The small chain sprocket of a wheel drive. Its gearbox turns at 60 rpm and gives up to 790 N m; the wheel, with 21 teeth, must turn at about 31 rpm.

Distances run outwards from the gearbox shaft's collar:
- Shaft: spline DIN 5480, 40 x 2 x 18, ending at 82, with an M12 thread in its end.
- Chain: duplex ISO 606 16B-2, its middle at 60.
- Outboard bearing: 6010, 50 bore, from 97 to 113. Its inner ring turns with the sprocket and takes part of the chain's pull, 18 kN at peak.
- An end washer clamps ring and sprocket against the collar. Its spigot, 35.8 across, enters the bore by 20.

The chain is greased but gets dusty. Four a cart, 120 a year.

The speeds set the teeth: 21 x 31.4 / 60 = 11. Their gaps reach down to a radius of 37 mm, which leaves 17 mm of metal over the spline.

One turned piece carries teeth, spline and bearing journal, so the bearing holds the teeth directly. It starts at the collar and ends at 112.5, half a millimetre short of the bearing's face. The washer therefore clamps the inner ring against the 58 mm shoulder. The journal is ground to 50.02 mm for a press fit, because the ring turns under a pull of fixed direction and would creep if loose.

The spline is broached right through a 36 mm bore, which also takes the washer's spigot. At 790 N m its flanks see about 16 MPa. C45 can be induction-hardened on the teeth, where dust wears them, while the core stays tough. The piece is blackened against rust.

The part in CadQuery (millimetres):

```python
"""Motor sprocket. Z runs outwards from the middle of the chain; the gearbox shaft's collar is at Z = -60."""

import math
import cadquery as cq

PRESS = 0.04
SLIP = 0.04
PLATE_T = 25
FRAME_IN = 150
FRAME_OUT = FRAME_IN + PLATE_T
CHAIN_PITCH, ROLLER_D, ROW_PITCH, TOOTH_W, CHAIN_Y = 25.4, 15.88, 31.88, 15.8, 225
SMALL_TEETH = 11
SMALL_R = CHAIN_PITCH / 2 / math.sin(math.pi / SMALL_TEETH)
TOOTH_SEAT = 8.06
SMALL_TIP = 51
SMALL_GROOVE = 31
ROWS, ROW_GAP = (ROW_PITCH + TOOTH_W) / 2, (ROW_PITCH - TOOTH_W) / 2
OUTPUT_D = 40
OUTPUT_COLLAR = 15
SPLINES = 18
SPLINE_BORE = 36
SPLINE_MODULE, SPLINE_ANGLE, SPLINE_SHIFT, SPLINE_ROOT = 2, 30, 0.9, 35.2
OUTBOARD = (50, 80, 16)
BLOCK_SIZE = (80, 20, 87)
OUTBOARD_AT = FRAME_OUT + BLOCK_SIZE[2] - CHAIN_Y
SMALL_BACK, SMALL_FRONT, SMALL_JOURNAL = FRAME_IN + OUTPUT_COLLAR - CHAIN_Y, OUTBOARD_AT + OUTBOARD[2] - 0.5, OUTBOARD[0] + PRESS / 2
SMALL_PROFILE = [(SPLINE_BORE / 2, SMALL_BACK, 2.5), (SMALL_GROOVE, SMALL_BACK, 1), (SMALL_GROOVE, -ROWS), (SMALL_TIP, -ROWS, 1), (SMALL_TIP, ROWS, 1), (29, ROWS), (29, OUTBOARD_AT, 0.5),
                 (SMALL_JOURNAL / 2, OUTBOARD_AT), (SMALL_JOURNAL / 2, SMALL_FRONT, 1), (SPLINE_BORE / 2, SMALL_FRONT, 1)]


def polar(r, degrees):
    return r * math.cos(math.radians(degrees)), r * math.sin(math.radians(degrees))


def chamfered(profile):
    """The corners of a half section (radius, height), each with the chamfer that a third number gives it."""
    out = []
    for before, here, after in zip(profile[-1:] + profile[:-1], profile, profile[1:] + profile[:1]):
        if len(here) == 2:
            out.append(here)
        else:
            out += [tuple(a + (b - a) * here[2] / math.dist(here[:2], other[:2]) for a, b in zip(here[:2], other[:2])) for other in (before, after)]
    return out


def turned(profile):
    return cq.Workplane("XZ").polyline(chamfered(profile)).close().revolve(360, (0, 0, 0), (0, 1, 0))


def tooth_gap(teeth, pitch_r, reach):
    """One gap of a chain sprocket, about +X and out to reach: roller seat and two flanks, midway between the least and the largest gap of ISO 606."""
    seating, flank = 130 - 90 / teeth, ROLLER_D * (0.12 * (teeth + 2) + 0.008 * (teeth ** 2 + 180)) / 2
    outward = cq.Vector(*polar(1, 180 - seating / 2))
    centre = cq.Vector(pitch_r, 0) + outward * (TOOTH_SEAT + flank)
    swing = lambda degrees: centre - cq.Vector(*polar(flank, 180 - seating / 2 + degrees))
    to_axis = math.degrees(math.acos((centre.Length ** 2 + flank ** 2 - reach ** 2) / (2 * centre.Length * flank)))
    turn = to_axis - math.degrees(centre.getAngle(outward))
    upper = [(p.x, p.y) for p in (swing(0), swing(turn / 2), swing(turn))]
    return [(x, -y) for x, y in reversed(upper)] + [(pitch_r - TOOTH_SEAT, 0)] + upper


def gap_outline(teeth, pitch_r, tip_r):
    points = tooth_gap(teeth, pitch_r, tip_r + 1)
    outline = cq.Workplane("XY").moveTo(*points[0])
    for k in (1, 3, 5):
        outline = outline.threePointArc(*points[k:k + 2])
    return outline.lineTo(tip_r + 2, 0).close()


def spline_flanks(tip_r, wider, steps=2):
    """Points on each involute flank of the DIN 5480 spline, in order round it; the shaft's teeth, or the hub's spaces, are so much wider than the standard's."""
    pitch, angle, root = SPLINE_MODULE * SPLINES / 2, math.radians(SPLINE_ANGLE), SPLINE_ROOT / 2
    width = math.pi * SPLINE_MODULE / 2 + 2 * SPLINE_SHIFT * math.tan(angle) + wider
    involute = lambda r: math.tan(a := math.acos(pitch * math.cos(angle) / r)) - a
    half = lambda r: math.degrees(width / 2 / pitch + involute(pitch) - involute(r))
    radii = [root + (tip_r - root) * k / steps for k in range(steps + 1)]
    return [[polar(r, 360 * k / SPLINES + way * half(r)) for r in radii[::-way]] for k in range(SPLINES) for way in (-1, 1)]


def spline_outline(tip_r, wider):
    flanks = spline_flanks(tip_r, wider)
    outline = cq.Workplane("XY").moveTo(*flanks[-1][-1])
    for start, middle, end in flanks:
        outline = outline.lineTo(*start).threePointArc(middle, end)
    return outline.close()


def sprocket(profile, teeth, pitch_r, tip_r, groove_r):
    part = turned(profile).cut(turned([(groove_r, -ROW_GAP), (tip_r + 1, -ROW_GAP), (tip_r + 1, ROW_GAP), (groove_r, ROW_GAP)]))
    gap = gap_outline(teeth, pitch_r, tip_r).extrude(ROWS + 1, both=True)
    for k in range(teeth):
        part = part.cut(gap.rotate((0, 0, 0), (0, 0, 1), 360 * k / teeth))
    return part


result = sprocket(SMALL_PROFILE, SMALL_TEETH, SMALL_R, SMALL_TIP, SMALL_GROOVE).cut(
    spline_outline(OUTPUT_D / 2, SLIP).extrude(-SMALL_BACK, both=True)  # fit 9H
)
```
